Two shafts of a gauge movement need their front bearings, just behind the dial. Positions are in mm from the pointer shaft.

- Pointer shaft at (0, 0), pivot 2.45 mm; it passes through to the pointer.
- Sector arbor at (-18.03, -18.03), pivot 1.95 mm.
- Two pillars carry the plate, at (1.92, -16.70) and (-16.70, 1.92). Each has a 4 mm shoulder and a 2.5 mm spigot.
- The dial's back lies 2.79 mm in front of the pillars' shoulders. Plate and fixings must fit within that.
- The bearings must line up with those of a rear plate, and the gears' centre distance of 25.5 mm must hold.
- Load: most of an 11 N jolt at the arbor. The movement is never taken apart, and it runs in silicone oil.
- 20,000 plates a year.

Only 2.79 mm is free, and the movement stays shut for good. So the pillars' spigots are riveted over the plate instead of taking screws. With 1.21 mm of plate and rivet heads 0.8 mm high, 0.78 mm remains to the dial.

The four holes make a kite. I draw straight lines between them and add 3.5 mm all round. The result is a compact plate with round corners, with 2.25 mm of metal outside each rivet hole. Nothing else needs support here, so there is no more plate than that.

It is blanked and pierced from brass C260, which serves directly as the bearing. At the arbor, the full 11 N would give 11 / (1.95 × 1.21) = 4.7 MPa, which is little for brass in oil.

The bearings are reamed to 2.5 and 2 mm for 0.05 mm of play. The rivet holes are reamed in the same jig, because they decide whether the bearings line up with the rear plate.

The part in FreeCAD (millimetres):

```python
"""Top plate."""

import FreeCAD as App
import Part
from FreeCAD import Vector
from math import asin, cos, degrees, radians, sin

ORIGIN = Vector(0, 0, 0)


def polar(radius, angle):
    return Vector(radius * cos(radians(angle)), radius * sin(radians(angle)), 0)


MODULE, PINION_TEETH, WHEEL_TEETH, SECTOR_TEETH = 0.3, 16, 154, 17
RATIO, TRAVEL = WHEEL_TEETH / PINION_TEETH, 300  # the pointer's travel from zero stop to overload stop
SWING, FAN = TRAVEL / RATIO, 180 * SECTOR_TEETH / WHEEL_TEETH
ARBOR_ANGLE = 225
ARBOR_AT = polar(MODULE * (PINION_TEETH + WHEEL_TEETH) / 2, ARBOR_ANGLE)
PLATE_T = 1.21
PLATE_EYE_R = 3.5
PIVOT_HOLE = 2.5
ARBOR_HOLE = 2
COLUMN_D = 4
COLUMN_REACH = 20
RIVET_D = 2.5
COLUMN_SPREAD = SWING / 2 + FAN + degrees(asin(COLUMN_D / 2 / COLUMN_REACH))  # the columns are the sector's stops
COLUMNS = [ARBOR_AT + polar(COLUMN_REACH, ARBOR_ANGLE - 180 + side * COLUMN_SPREAD) for side in (-1, 1)]


def movement_holes():
    """Reamed in both plates: (place, diameter)."""
    return [(ORIGIN, PIVOT_HOLE), (ARBOR_AT, ARBOR_HOLE), *[(p, RIVET_D) for p in COLUMNS]]


outline = Part.Face(Part.makePolygon([ORIGIN, COLUMNS[1], ARBOR_AT, COLUMNS[0], ORIGIN]))
plate = outline.makeOffset2D(PLATE_EYE_R).extrude(Vector(0, 0, PLATE_T))
for place, d in movement_holes():
    plate = plate.cut(Part.makeCylinder(d / 2, PLATE_T, place))

result = plate
Part.show(result)
```
